Each corner of a pallet robot has a safety laser scanner hanging head down. Design the bracket between the scanner's base and a small steel ledge on the side wall.

Datum: scanner axis, x toward the robot's end, y toward its flank; mm.

- Scanner: 80 wide, round toward the robot's corner and square behind, 0.5 kg, two M5 threads at (-18, 18) and (18, -18).
- Ledge: level with the scanner's base, x from -77 to -47, y from 20 to the wall at 42, two M5 threads at (-70, 29) and (-54, 29).
- A rounded cover encloses the corner, with an inner radius of 60 about (-10.5, -12).
- Deck underside: 22 above the ledge.
- Scanner and bracket are lifted in and out together from above.
- Shocks to 5 g must not shift the beam.
- Two corners are mirror images of the other two.
- Indoor use; 1200 a year.

Ledge and scanner base lie at the same height, so the bracket can be one flat plate resting on both. I cut it by laser from 6 mm aluminium 6061-T6, drill its holes and deburr it.

At 5 g the scanner pulls with about 25 N, 47 mm from the ledge's edge. The plate is 44 mm wide there, which gives about 4.5 MPa, far below the alloy's yield of about 240 MPa, so no bend remains. While the shock lasts, the scanner's pull tilts its axis by about 0.03 degrees (25 x 47² / (2 x 69000 x 792) = 0.0005 rad), which is stiff enough to hold the beam. From there it widens to 63 mm over the scanner.

A square outer corner would foul the cover. A 16 mm radius brings it about 5 mm clear.

Two 5.5 mm holes pass the scanner's screws and two more go over the ledge. All screws go in from above, and plate and heads take 11 of the 22 mm. With plain holes and no countersinks the plate works either way up, so one piece serves all four corners.

CAD program (CadQuery, mm):

```python
"""Scanner plate.

x and y count from the robot's middle, so the scanner's axis stands at (552, 488).
z = 0 is the plate's underside, which lies on the ledge and the scanner's base.
"""

import cadquery as cq

WIDTH = 1102
BUMPER_T = 12
SKIN_Y = WIDTH / 2 - BUMPER_T
SKIN_T = 3
PLATE = 6
SCANNER = (552, 488)
SCANNER_SCREWS = [(-18, 18), (18, -18)]
SCANNER_TAB, SCANNER_TAB_SCREWS = (475, 508), [(482, 517), (498, 517)]
WALL_Y = SKIN_Y - SKIN_T
INNER_Y = WALL_Y - PLATE
CLEAR = {3: 3.4, 4: 4.5, 5: 5.5, 6: 6.6, 8: 9, 10: 11}


def about(centre, points):
    return [(centre[0] + x, centre[1] + y) for x, y in points]


(x, y), edge, half = SCANNER, INNER_Y - 5, 26
plate = (
    cq.Workplane("XY")
    .polyline([SCANNER_TAB, (x - half, y - half), (x + half, y - half), (x + half, edge), (SCANNER_TAB[0], edge)])
    .close()
    .extrude(PLATE)
    .edges(">X and >Y")
    .fillet(16)
    .faces(">Z")
    .workplane(origin=(0, 0, 0))
    .pushPoints(about(SCANNER, SCANNER_SCREWS) + SCANNER_TAB_SCREWS)
    .hole(CLEAR[5])
)

result = plate
```
